On top of a robot vacuum's dustbin a flat door covers the filter well and the passage to the blower. Air there is 1,000 Pa below the room, and any leak round the door weakens the suction at the floor. Please design the seal.

Datum: floor under the robot's middle; x rearward, y right, z up, in mm.
- The opening is L-shaped: x 46 to 124, y -14 to 68, joined to x 72 to 124, y -70 to -14. Corners have a radius of 2.
- Deck round it: flat, z 66.8. The seal sits here.
- Door: x 38 to 131, y -76 to 76. Its flat underside lies at z 68.8 when shut. It hinges along its front edge.

The owner opens it every week or so. Fine dust is about. 150,000 a year.

The gap under the shut door is 2.0 mm. Foam 2.8 mm thick is squeezed by 0.8, or 29%, which takes up some warp in two wide mouldings and still lets a thin door close by hand. The foam is a soft closed-cell one, since open cells would let air through, and an adhesive back holds it to the deck when the door is opened.

The seal follows the L as a closed ring, 3 mm wide. It is die-cut in one piece, because a seal made of strips would leak at every joint. Its inner edge stays 0.8 mm back from the opening, so no foam hangs into the air's way or gets caught by a filter on its way out. Its outer edge measures 85.6 x 145.6 mm over all and stays under the door on every side, 2.2 mm inside at the closest.

The part in CadQuery (millimetres):

```python
"""Door gasket, not yet squeezed. x and y are the robot's; z counts from the deck, 66.8 above the floor."""

import cadquery as cq

FILTER = (46, 124, -14, 68)
FAN_PAN = (72, 124, -70)


def pan(grow, height):
    """The well for the filters, and the pan that leads from it to the blower."""
    (x0, x1, y0, y1), (fan_x, _, fan_y) = FILTER, FAN_PAN
    return (
        cq.Workplane("XY")
        .polyline([
            (x0 - grow, y0 - grow),
            (fan_x - grow, y0 - grow),
            (fan_x - grow, fan_y - grow),
            (x1 + grow, fan_y - grow),
            (x1 + grow, y1 + grow),
            (x0 - grow, y1 + grow),
        ])
        .close()
        .extrude(height)
        .edges("|Z")
        .fillet(2)
    )


gasket = pan(3.8, 2.8).cut(pan(0.8, 2.8))

result = gasket
```
